This is the motor-side cheek of a carrier that guides a curved rack about a simulator's centre of rotation, the datum (angles from plumb toward the front). The gearbox sits at 536 mm, 49°, with a 40 mm pilot and four M5 threads on a 52 mm circle. Guide blocks fill radii 480 to 570 mm from 4.2° up; M6 bolts clamp them and a twin cheek at 500 and 550 mm on 6.2°, 545 mm on 12°, 30° and 43.8°, 548 mm on 54.2° and 578 mm on 51.8°, with 6 mm dowels at 527 mm on 43.2° and 54.8°. The mounting block has M6 threads 313.2 down, 340.0 forward and 301.3 down, 308.6 forward, and 8 mm dowels at 323.3, 328.9 and 291.1, 319.6; at worst this cheek takes half of 2,050 N and 135 N·m there (20 a year).

Everything here lies in one plane, so a flat plate is enough: 6 mm 6061, laser-cut. Its outline is an arm over the guide blocks, a round head of 52 mm radius for the gearbox and the bolts beyond it, and an ear that reaches in to the mounting block.

The gears need accurate centres, which a laser-cut hole does not give. The 40 mm pilot hole is therefore bored, with a 0.5 mm lead-in on the motor's side, and the dowel holes are reamed. The 6 mm head dowels press into this plate and line up its twin.

At the ear, two 8 mm dowels 33.5 mm apart take the moment. Half of 135 N·m puts 2.0 kN on each, and half the direct force adds 0.5 kN: 2,500 / (8 × 6) = 52 MPa in bearing. The screws only clamp, so their holes are 6.2 mm.

CAD program (build123d, mm):

```python
"""Pitch motor plate. The z axis passes through the centre of rotation; x points down, y to the front, and the motor is on the +z side."""

from math import acos, atan, atan2, cos, degrees, radians, sin, sqrt, tan
from build123d import *

def sind(angle):
    return sin(radians(angle))


def cosd(angle):
    return cos(radians(angle))


def tand(angle):
    return tan(radians(angle))


def polar(radius, angle):
    return radius * cosd(angle), radius * sind(angle)


PITCH = {3: 0.5, 4: 0.7, 5: 0.8, 6: 1, 8: 1.25, 10: 1.5, 12: 1.75}  # ISO metric coarse
CLEAR = {3: 3.4, 4: 4.5, 5: 5.5, 6: 6.6, 8: 9}
TAP_DRILL = {3: 2.5, 4: 3.3, 5: 4.2, 6: 5, 8: 6.8, 10: 8.5, 12: 10.2}
LEAD_IN = 0.5
DOWEL_PRESS = 0.02  # a dowel is pressed into a hole reamed so much under size, and slides in one of its own size
BAR = 30
LEG_FLATS = 75
LEGS = 8
LEG_SLOPE = 45
LEG_LENGTH = 425
FOOT_CIRCLE, KNEE_HEIGHT = 580, 108
BAY = 360 / LEGS
FACE_SLOPE = degrees(atan(tand(LEG_SLOPE) / cosd(BAY / 2)))
WIDE_TIE = 388
BALL_D = 30
BALL_SUNK = 1.2
SHIM = 1  # nominal: each is picked in steps of 0.1 until all eight balls touch the bowl
BOWL_R = 400
BALL_RUN, BALL_RISE = polar(LEG_LENGTH + SHIM - BALL_SUNK, LEG_SLOPE)
CENTRE_HEIGHT = KNEE_HEIGHT + BALL_RISE + sqrt((BOWL_R + BALL_D / 2) ** 2 - (FOOT_CIRCLE - BALL_RUN) ** 2)
MODULE = 4
RACK_TEETH = 255
PINION_TEETH = 13
RACK_R, PINION_R = MODULE * RACK_TEETH / 2, MODULE * PINION_TEETH / 2
GEAR_AT, PITCH_GEAR, ROLL_GEAR = RACK_R + PINION_R, 49, 71
ARM_IN = 480
ARM_OUT = 570
ARM_END = 4.2
PLATE = 6
LINER_START, LINER_SPAN, LINER_BOLT, BOLT_R, BOLT_HOLE = 8.5, 25, 9, 545, 6.2
HEAD_AT = (540, 3.5)
HEAD_R = 52
HEAD_IN = 462
HEAD_SPAN = 7.5
HEAD_BOLTS = [(545, -5.2), (548, 5.2), (578, 2.8)]
HEAD_DOWEL = (6, 50)
HEAD_DOWELS = [(527, -5.8), (527, 5.8)]
END_SPAN, END_BOLTS = 4, (500, 550)
GROOVE_R = 496
ROLL_BUFFER_AT = 8.2
HOME_AT = 10.6
LIMIT_AT = -6.4
PINION_BEARING = (25, 37, 7, 28.8)  # 6805
SEAT_D = PINION_BEARING[1]  # H7, through: the outer ring floats, and the gearbox alone locates the shaft
COVER_SCREW = 23.5
PILOT_D = 40
GEAR_CIRCLE = 52
MOUNT_LENGTH = 50
MOUNT_FOOT = 6
MOUNT_HEIGHT = 38
EAR_DOWEL, EAR_SCREWS, EAR_DOWELS = (8, 50), [(-15, 30), (15, 15)], [(-15, 15), (15, 30)]  # the dowels aim a carrier and take its moment
SWIVEL_LEAN = 5
SWIVEL_ANGLE = 90 - FACE_SLOPE + SWIVEL_LEAN
YOKE_SCREW_R = 470
YOKE_SCREWS = (4, 6, 8)
YOKE_DOWELS = (2, 10)
LOW = (Align.CENTER, Align.CENTER, Align.MIN)
SIDES = (-1, 1)


def facing(at, normal, x_dir=None):
    """A place whose z axis is the normal."""
    return Location(Plane(origin=at, z_dir=normal, x_dir=x_dir))


def point(place, *at):
    return (place * Pos(*at)).position


def hole(at, along, d, depth, **more):
    """A drilled hole, from its mouth inward."""
    return dict(at=tuple(Vector(at)), along=tuple(Vector(along)), d=d, depth=depth, **more)


def tapped(at, along, thread, depth):
    return hole(at, along, TAP_DRILL[thread], depth + 3 * PITCH[thread], tap=thread, tap_depth=depth)


def drill(holes):
    """Cuts holes, with their threads, countersinks and drill points, from the piece being built."""
    for h in holes:
        r = h.get("ream", h["d"]) / 2
        with Locations(facing(h["at"], h["along"])):
            Cylinder(r, h["depth"], align=LOW, mode=Mode.SUBTRACT)
            if "tap" in h:
                Cylinder(h["tap"] / 2, h["tap_depth"], align=LOW, mode=Mode.SUBTRACT)
            if "countersink" in h:
                Cone(h["countersink"] / 2, r / 2, h["countersink"] / 2 - r / 2, align=LOW, mode=Mode.SUBTRACT)
            if h.get("blind"):
                with Locations((0, 0, h["depth"])):
                    Cone(r, 0, 0.6 * r, align=LOW, mode=Mode.SUBTRACT)


def lead_in(at, along, d):
    """Chamfers the mouth of a bore in the piece being built."""
    with Locations(facing(at, along)):
        Cone(d / 2 + LEAD_IN, d / 2, LEAD_IN, align=LOW, mode=Mode.SUBTRACT)


CENTRE = Pos(0, 0, CENTRE_HEIGHT)
KNEES = [Rot(0, 0, BAY * (k + 0.5)) * Pos(0, -FOOT_CIRCLE, KNEE_HEIGHT) for k in range(LEGS)]
LEG_FRAMES = [knee * Rot(-LEG_SLOPE, 0, 0) for knee in KNEES]


def tie_end(along):
    """Where a tie meets the slot of the leg at its right."""
    return point(LEG_FRAMES[0], -LEG_FLATS / 2, 0, along)


def tie_frame(bay, along):
    end = tie_end(along)
    return Rot(0, 0, BAY * bay) * Pos(0, end.Y, end.Z) * Rot(FACE_SLOPE, 0, 0)


PITCH_CARRIER = CENTRE * facing((0, 0, 0), (-1, 0, 0), (0, 0, -1))
PITCH_MOUNT = tie_frame(0, WIDE_TIE) * Pos(0, 0, BAR / 2)


def liner_angles(gear):
    """The middles of the arm liners that fit below a head."""
    return [LINER_START + LINER_SPAN * (k + 0.5) for k in range(int((gear - HEAD_SPAN - LINER_START) / LINER_SPAN))]


ROLL_BUFFER = polar(GROOVE_R, liner_angles(ROLL_GEAR)[0] + ROLL_BUFFER_AT)


def in_head(gear, spots):
    return [polar(radius, gear + angle) for radius, angle in spots]


def carrier_bolts(gear):
    found = [polar(radius, ARM_END + END_SPAN / 2) for radius in END_BOLTS]
    found += [polar(BOLT_R, middle + side * LINER_BOLT) for middle in liner_angles(gear) for side in SIDES]
    return found + in_head(gear, HEAD_BOLTS) + [ROLL_BUFFER] * (gear == ROLL_GEAR)


def in_carrier(carrier, place, *at):
    """A point of another piece, seen in a carrier's plane."""
    found = point(carrier.inverse() * place, *at)
    return found.X, found.Y


def in_ear(gear, on_mount, on_yoke):
    if gear == PITCH_GEAR:
        return [in_carrier(PITCH_CARRIER, PITCH_MOUNT, 0, y, z) for y, z in on_mount]
    return [polar(YOKE_SCREW_R, SWIVEL_ANGLE + angle) for angle in on_yoke]


def ear_screws(gear):
    return in_ear(gear, EAR_SCREWS, YOKE_SCREWS)


def ear_dowels(gear):
    return in_ear(gear, EAR_DOWELS, YOKE_DOWELS)


def plate_dowels(gear, motor_side):
    """The reamed holes of a carrier plate, by size; the head's dowels are pressed into the motor's plate."""
    return {HEAD_DOWEL[0] - DOWEL_PRESS * motor_side: in_head(gear, HEAD_DOWELS), EAR_DOWEL[0]: ear_dowels(gear)}


def gear_screws(gear):
    return [tuple(point(Rot(0, 0, gear) * Pos(GEAR_AT, 0), *polar(GEAR_CIRCLE / 2, 45 + 90 * k)))[:2] for k in range(4)]


def plate_outline(gear):
    """A carrier plate: arm, ear and round head."""
    centre, foot = Vector(polar(HEAD_AT[0], gear + HEAD_AT[1])), Vector(polar(ARM_OUT, gear - HEAD_SPAN))
    top = gear + HEAD_AT[1] + 90 - degrees(acos(HEAD_R / HEAD_AT[0]))
    crown = polar(sqrt(HEAD_AT[0] ** 2 - HEAD_R ** 2), top)
    cheek = centre + (foot - centre).normalized().rotate(Axis.Z, degrees(acos(HEAD_R / (foot - centre).length))) * HEAD_R
    with BuildSketch() as outline:
        with BuildLine():
            if gear == PITCH_GEAR:
                ear = [in_carrier(PITCH_CARRIER, PITCH_MOUNT, 0, y, z) for y, z in ((-MOUNT_LENGTH / 2, MOUNT_FOOT + 1), (MOUNT_LENGTH / 2, MOUNT_FOOT + 1), (MOUNT_LENGTH / 2, MOUNT_HEIGHT + 2))]
                root = degrees(atan2(ear[0][1], ear[0][0]))
                Polyline(polar(ARM_IN, root), *ear[1:], polar(HEAD_IN, top), crown)
            else:
                root = SWIVEL_ANGLE - 1.5
                Line(polar(ARM_IN, root), polar(HEAD_IN, root + 1.5))
                CenterArc((0, 0), HEAD_IN, root + 1.5, top - root - 1.5)
                Line(polar(HEAD_IN, top), crown)
            CenterArc((0, 0), ARM_IN, ARM_END, root - ARM_END)
            RadiusArc(crown, cheek, HEAD_R)
            Line(cheek, foot)
            CenterArc((0, 0), ARM_OUT, ARM_END, gear - HEAD_SPAN - ARM_END)
            Line(polar(ARM_IN, ARM_END), polar(ARM_OUT, ARM_END))
        make_face()
        fillet(outline.vertices().sort_by_distance(polar(HEAD_IN, top))[0], 15)
        fillet(outline.vertices().sort_by(Axis.Y)[:2], 4)
    return outline.sketch


def switches_at(gear):
    """The home switch, which sees the rack's tail at the inner end of its stroke, and the limit switch, which loses it at the outer."""
    return [polar(GROOVE_R, liner_angles(gear)[0] + (HOME_AT if gear == ROLL_GEAR else -HOME_AT)), polar(GROOVE_R, gear + LIMIT_AT)]


def cover_holes(gear):
    return [tapped((*polar(GEAR_AT + side * COVER_SCREW, gear), PLATE), (0, 0, -1), 4, PLATE + 2) for side in SIDES]


gear = PITCH_GEAR
motor_side = True

mouth, inward = (*polar(GEAR_AT, gear), PLATE * (gear == PITCH_GEAR)), (0, 0, -1 if gear == PITCH_GEAR else 1)
with BuildPart() as plate:
    extrude(plate_outline(gear), PLATE)
    with Locations(*carrier_bolts(gear), *ear_screws(gear)):
        Hole(BOLT_HOLE / 2)
    with Locations(polar(GEAR_AT, gear)):
        Hole((PILOT_D if motor_side else SEAT_D) / 2)
    for d, spots in plate_dowels(gear, motor_side).items():
        with Locations(*spots):
            Hole(d / 2)
    if motor_side:
        with Locations(*gear_screws(gear)):
            Hole(CLEAR[5] / 2)
    else:
        with Locations(*switches_at(gear)):
            Hole(4)
        drill(cover_holes(gear))
    lead_in(mouth, inward, PILOT_D if motor_side else SEAT_D)

result = plate.part
```
